Inside each of a toy-sized car's two differentials, one part holds four small bevel planets and drives them round. All sizes are from its centre.
- Planets: at 90 degrees to each other in one plane, bore 2.1 mm, reaching from 3.9 to 6.7 mm out.
- Case: round bore of 7 mm radius, with four slots 2.2 mm wide at the plane of the planets, their floors at 9.0 mm. The slots turn the part.
- Side gears: their faces lie 1.7 mm above and below that plane.
- Torque: 0.27 N m when one axle does all the work, in either direction. Greased.
- 400 a year.

Four pins on a hub, in one piece, do the job without any assembly. I mould it in glass-filled nylon, parted in the plane of the pins, so it needs no slides.

The pins are 2 mm, to run in the planets' bores. The slots drive them at about 7.7 mm radius, so each takes 0.27 / (4 x 0.0077) = 9 N. Bending between slot and planet is about 9 N x 2.4 mm = 21 N mm, or 27 MPa, which this nylon carries.

The hub is an octagon 7.6 mm across flats, so every planet has a flat face to run against with 0.1 mm of play. At 2.4 mm thick it stays 0.5 mm clear of both side gears. The pins end at 8.4 mm, 0.6 mm short of the slot floors. The gate sits on one of these ends, where its stub touches nothing.

The model, in CadQuery:

```python
"""Spider. Carries the four planets."""

import cadquery as cq

SPIDER_R = 8.4  # its pins bear on the flanks of their slots, and end 0.6 short of the floors, which clears the gate's vestige

square = cq.Workplane("XY").rect(2 * 3.8, 2 * 3.8).extrude(1.2, both=True)
hub = square.intersect(square.rotate((0, 0, 0), (0, 0, 1), 45))
pin_x = cq.Workplane("YZ", origin=(-SPIDER_R, 0, 0)).circle(2 / 2).extrude(2 * SPIDER_R)
pin_y = pin_x.rotate((0, 0, 0), (0, 0, 1), 90)

result = hub.union(pin_x).union(pin_y)
```
